A gear rack on a welding robot's track needs a guard against spatter and dropped electrode caps. It must leave the teeth open to the pinion at the side.

The rack lies on a shelf 1,885 long and 18 thick. Take y from the shelf's free edge toward the teeth, and z from the shelf's top. The rack fills y = 1 to 41 and is 40 high; its tooth tips are at y = 41. The shelf's edge has four M5 threads at z = -8, at 707 and 825 either side of the middle.

Moving past, above the rack: an oiler's stem, nearest side at y = 43, and the pinion's hub from y = 52. The carriage's underside is at z = 60. On the other side a bracket passes at y = -21.

There is no load but the odd falling cap. The guard comes off for cleaning. Six hundred a year, two on each track.

An angle of sheet does this: one leg screwed to the shelf's edge, the other lying over the rack. I choose 2 mm stainless 304, laser-cut with its screw holes and bent once at 4 mm inside radius. It needs no paint, which spatter would burn off and cleaning would scrape.

The upper leg ends exactly over the tooth tips at y = 41. Shorter, it would let caps drop onto the teeth; longer, it would reach the oiler's stem, which passes 2 mm further out. Its underside is 2.8 mm above the rack, and its top at 45 stays well below the carriage. The outer face and the button heads take less than 5 mm of the 21 beside the shelf.

The length is 1,883 mm, so that neighbouring covers do not touch. The four holes are 5.5 mm, for M5 screws driven from the side.

The part in FreeCAD (millimetres):

```python
"""Rack cover. x = 0 is the shelf's middle; the shelf's free edge lies at y = 135 here, and its top at z = 370.2."""

import math

import FreeCAD as App
import Part
from FreeCAD import Vector


def row(count, pitch, v=0.0, middle=0.0):
    return [(middle + (k - (count - 1) / 2) * pitch, v) for k in range(count)]


CLEAR = {3: 3.4, 5: 5.5, 6: 6.6, 8: 9, 10: 11, 12: 13.5, 16: 17.5, 20: 22, 24: 25}
RAIL_TOP = 410
RACK_MODULE = 4
RACK_PITCH_Y = 172
MODULE_LENGTH = 1885
GIRDER_Y = 285
GIRDER_HEIGHT = 300
GIRDER_BOTTOM = 72.2
SKIM = 2
GIRDER_TOP = GIRDER_BOTTOM + GIRDER_HEIGHT - SKIM
RACK_SCREW_PITCH = MODULE_LENGTH / 16
LEDGE = (150, 20 - SKIM)
LEDGE_EDGE = GIRDER_Y - LEDGE[0]
LEDGE_UNDERSIDE = GIRDER_TOP - LEDGE[1]
RACK_COVER = [(LEDGE_EDGE, LEDGE_UNDERSIDE - 8), (LEDGE_EDGE, RAIL_TOP + 3), (RACK_PITCH_Y + RACK_MODULE, RAIL_TOP + 3)]
RACK_COVER_HOLES = row(2, 12 * RACK_SCREW_PITCH) + row(2, 14 * RACK_SCREW_PITCH)


def fold(corners, length, thickness, radius):
    """A sheet with one square bend: its section with the bend's radii, drawn along x.
    corners: the corners (y, z) of its section, with the metal on their left."""
    (y, bottom), (_, top), (end, _) = corners
    x = -length / 2
    bend_y, bend_z = y + radius, top - radius
    outer = radius + thickness

    def arc(r):
        s = r * math.sqrt(0.5)
        return Part.Arc(
            Vector(x, bend_y - r, bend_z),
            Vector(x, bend_y - s, bend_z + s),
            Vector(x, bend_y, bend_z + r),
        ).toShape()

    def line(a, b):
        return Part.LineSegment(Vector(x, *a), Vector(x, *b)).toShape()

    profile = Part.Wire([
        line((y, bottom), (y, bend_z)),
        arc(radius),
        line((bend_y, top), (end, top)),
        line((end, top), (end, top + thickness)),
        line((end, top + thickness), (bend_y, top + thickness)),
        arc(outer),
        line((y - thickness, bend_z), (y - thickness, bottom)),
        line((y - thickness, bottom), (y, bottom)),
    ])
    return Part.Face(profile).extrude(Vector(length, 0, 0))


thickness = 2
cover = fold(RACK_COVER, MODULE_LENGTH - 2, thickness, 4)
holes = [
    Part.makeCylinder(
        CLEAR[5] / 2,
        thickness + 1,
        Vector(x, LEDGE_EDGE - thickness, LEDGE_UNDERSIDE + 10 + v),
        Vector(0, 1, 0),
    )
    for x, v in RACK_COVER_HOLES
]

result = cover.cut(holes)
Part.show(result)
```
